A water-cooled triode hangs in a 20 mm thick insulating deck, and four legs hold this deck 600 mm above an earthed aluminium floor. We need the leg.

The deck and all it carries weigh about 50 kg. Allow for two legs taking everything on an uneven floor, and for a 200 N sideways push on the deck when the tube is changed.

On the leg's axis the floor has an M10 thread, 10 mm deep, and the deck an 11 mm hole. Copper at 12 kV DC, with RF peaks up to 24 kV, lies on the deck and comes within 35 mm of that axis. The screw in the deck must therefore not be earthed.

Water hoses wind round inside the four legs. They bend past each one with their outside 21 mm from its axis. The air is dry and free of dust. 120 legs a year.

The leg is first an insulator and only then a column. I use a solid G10 rod, 40 mm in diameter and 600 mm long, with an M10 thread 25 mm deep in each end.

A 30 mm stud in the floor and a 40 mm bolt through the deck each enter it by 20 mm. That leaves 560 mm of laminate between metal and metal, or 24,000 / 560 = 43 V/mm at the RF peak. The upper bolt thus floats, although it stands close to live copper.

The weight is no issue: 250 N on the 1,178 mm² round the thread is 0.2 MPa. The sideways push decides more. With 50 N per leg and both ends held, the moment is 50 x 600 / 2 = 15,000 N·mm. The rod sees 2.4 MPa, and its 40 mm face keeps the pull on the stud to about 750 N. A 45 mm rod would rub on the hoses, which pass 1 mm from this one.

Stock rod only needs sawing square, drilling and tapping.

The model, in CadQuery:

```python
"""Stand leg."""

import cadquery as cq

LEG_D = 40
LEG_L = 600

leg = (
    cq.Workplane("XY")
    .circle(LEG_D / 2)
    .extrude(LEG_L)
    .faces(">Z")
    .workplane()
    .hole(10, 25)
    .faces("<Z")
    .workplane()
    .hole(10, 25)
)

result = leg
```
